It carries a support roller at the end of a scissor arm, with up to 52 kN at the roller's middle. From the arm sleeve's inboard face: the sleeve is 284 long, bored 57 to 154 and 55 H7 beyond. The roller's inner ring, 55 in bore, lies from 284 to 354 and has to be clamped against the sleeve. Behind it sits a cap whose spigot fills the ring's last 20 mm; the cap is tapped M16 and has two 8.5 mm holes, 36 apart, to stop it from turning. The deck hides the cap, so all work is done from inboard. 40 a year.

Since nobody can hold the cap, the pin has to do it. Its nose has two 8 mm holes, 14 deep, for spring pins that enter the cap. They lie in line with two corners of the head, so a fitter can aim them, and a spanner on the head then holds the cap.

An M16 x 200 screw through the pin's 17.5 mm bore draws the cap up. Its head sits in a 26 mm counterbore that ends at 161, so the screw reaches 361, just inside the cap's outer face.

The shank is 54.97 in diameter and 333 long, which stops 1 mm short of the cap's spigot so that the ring is clamped, not the pin. At the sleeve's end it bends with 52 kN x 35 mm, 113 MPa on the bored section.

I turn it from hexagon bar of 42CrMo4, which leaves a head 65 across flats, and grind the shank.

The model, in FreeCAD:

```python
"""Upper roller pin."""

import math

import FreeCAD as App
import Part
from FreeCAD import Vector

ENDS = (-1, 1)
arm_width = 100
inner_y = 575
boss_proud = 12
boss_length = arm_width + 2 * boss_proud
boss_end_y = 797
lead_in = 1
roller_bore = 55
roller_width = 70
roller_y = boss_end_y
roller_head = (65, 12)
roller_cap = (90, 8)
cap_spigot = 20
roller_screw = (16, 200)
roller_counterbore = 26
dowel = (8, 24)
dowel_pitch = 36
dowel_depth = 14
slip_play = 0.03
CLEAR = {5: 5.5, 6: 6.6, 8: 9, 10: 11, 12: 13.5, 16: 17.5}
inner_boss_y = inner_y - boss_length / 2
roller_seat, roller_screw_z = roller_width - cap_spigot - lead_in, roller_width + roller_cap[1] - lead_in - roller_screw[1]  # the pin's nose and the screw's head, from the boss's end
dowel_holes = [(e * dowel_pitch / 2, 0) for e in ENDS]


def hexagon(flats):
    radius = flats / 2 / math.cos(math.pi / 6)
    points = [Vector(radius * math.cos(i * math.pi / 3), radius * math.sin(i * math.pi / 3), 0) for i in range(6)]
    return Part.Face(Part.makePolygon(points + points[:1]))


boss_y = inner_boss_y

shank = roller_y - boss_y + roller_seat
head = Part.makeCone(roller_head[0] / 2 - lead_in, roller_head[0] / 2 - lead_in + roller_head[1], roller_head[1], Vector(0, 0, -roller_head[1]))
head = head.common(hexagon(roller_head[0]).extrude(Vector(0, 0, -roller_head[1])))

pin = Part.makeCylinder((roller_bore - slip_play) / 2, shank)
pin = pin.makeChamfer(lead_in, [e for e in pin.Edges if e.BoundBox.ZMin > shank - 0.01])
bolt = head.fuse(pin).removeSplitter()

bolt = bolt.cut(Part.makeCylinder(CLEAR[roller_screw[0]] / 2, 2 * shank, Vector(0, 0, -2 * roller_head[1])))
bolt = bolt.cut(Part.makeCylinder(roller_counterbore / 2, shank, Vector(0, 0, roller_y - boss_y + roller_screw_z - shank)))
for x, y in dowel_holes:
    bolt = bolt.cut(Part.makeCylinder(dowel[0] / 2, dowel_depth, Vector(x, y, shank - dowel_depth)))
    bolt = bolt.cut(Part.makeCone(0, dowel[0] / 2, 0.3 * dowel[0], Vector(x, y, shank - dowel_depth - 0.3 * dowel[0])))

result = bolt.removeSplitter()
Part.show(result)
```
